The robot's balancing cylinder pulls on its link arm through this pin. The link arm is ductile iron and has two lugs with a slot between them. Measured inward from the bottom of a round recess in the outer lug, the outer lug runs from 0 to 29 mm, the slot from 29 to 79, and the inner lug is bored to 103 and closed behind. Both bores are 40 mm. The recess is 78 mm wide and 10 deep. A spherical bearing with a 40 mm bore, 28 mm wide, sits in the middle of the slot. The pull always acts across the pin and peaks at 47 kN. The bearing has its own sliding liner, so the pin itself need not turn. It must come out from the open side for service. 1,500 a year.

With 47 kN in the middle of a 50 mm slot, bending decides. If each lug takes its half about 11.5 mm in from the slot, the moment is 23.5 kN × 29.5 mm = 690 N m, or 110 MPa in a 40 mm pin. Tempered 42CrMo4 carries that with a wide margin.

I turn it from bar at 39.98 mm, so it slides into both lugs by hand. The shank is 102 mm long and stops 1 mm short of the bore's end, with a chamfer to find the second lug.

The inner bore is closed, so the pin is held from outside. A head 74 mm across and 6 thick lies in the recess, with three M6 screws on a 58 mm circle. They keep the pin from creeping out and from turning.

The pin must also come out for service, and a plain head would prevent that. With the screws removed, it still lies 4 mm below the lug's face with only 2 mm of room around it, so nothing can grip it, and the closed bore lets no drift in from behind. So the head has an M12 thread in its middle, 20 mm deep, for a slide hammer. The drilled hole ends 8 mm short of the slot, where the pin bends little. Before the pin is pulled, the link arm must be slung or propped, since the cylinder helps to hold it up, and then the cylinder's oil let out until its gauge reads zero.

The model, in FreeCAD:

```python
"""Link pin."""

import math

import FreeCAD as App
import Part
from FreeCAD import Vector


def polar(r, angle):
    return r * math.cos(math.radians(angle)), r * math.sin(math.radians(angle))


def ring(d, count, start=0):
    return [polar(d / 2, start + 360 * k / count) for k in range(count)]


PRESS = 0.01
PITCH = {3: 0.5, 4: 0.7, 5: 0.8, 6: 1, 8: 1.25, 10: 1.5, 12: 1.75, 16: 2, 20: 2.5, 24: 3}
CLEAR = {3: 3.4, 4: 4.5, 5: 5.5, 6: 6.6, 8: 9, 10: 11, 12: 13.5, 16: 17.5}
PIN_D = 40
LINK_PIN = 102
LINK_PIN_HOLES = ring(58, 3, 90)


def tapped_hole(top, d, depth):
    """The thread's full diameter, the drilled hole below it and the drill's tip."""
    pitch = PITCH[d]
    pilot_d = d - pitch
    pilot_depth = depth + 2 * pitch
    tip = 0.3 * pilot_d
    thread = Part.makeCylinder(d / 2, depth + 0.5, Vector(0, 0, top - depth))
    pilot = Part.makeCylinder(pilot_d / 2, pilot_depth - depth, Vector(0, 0, top - pilot_depth))
    point = Part.makeCone(0, pilot_d / 2, tip, Vector(0, 0, top - pilot_depth - tip))
    return thread.multiFuse([pilot, point])


# The pin with its lead-in chamfer, and the head with its chamfered rim
pin_r = PIN_D / 2 - PRESS
lead_in = Part.makeCone(PIN_D / 2 - 1, pin_r, 1, Vector(0, 0, -LINK_PIN))
shank = Part.makeCylinder(pin_r, LINK_PIN - 1, Vector(0, 0, 1 - LINK_PIN))
head = Part.makeCylinder(37, 5)
rim = Part.makeCone(37, 36, 1, Vector(0, 0, 5))
part = shank.multiFuse([lead_in, head, rim]).removeSplitter()

for x, y in LINK_PIN_HOLES:
    part = part.cut(Part.makeCylinder(CLEAR[6] / 2, 7.5, Vector(x, y, -1)))

# a slide hammer draws the pin by this thread
part = part.cut(tapped_hole(6, 12, 20))

result = part.removeSplitter()
Part.show(result)
```
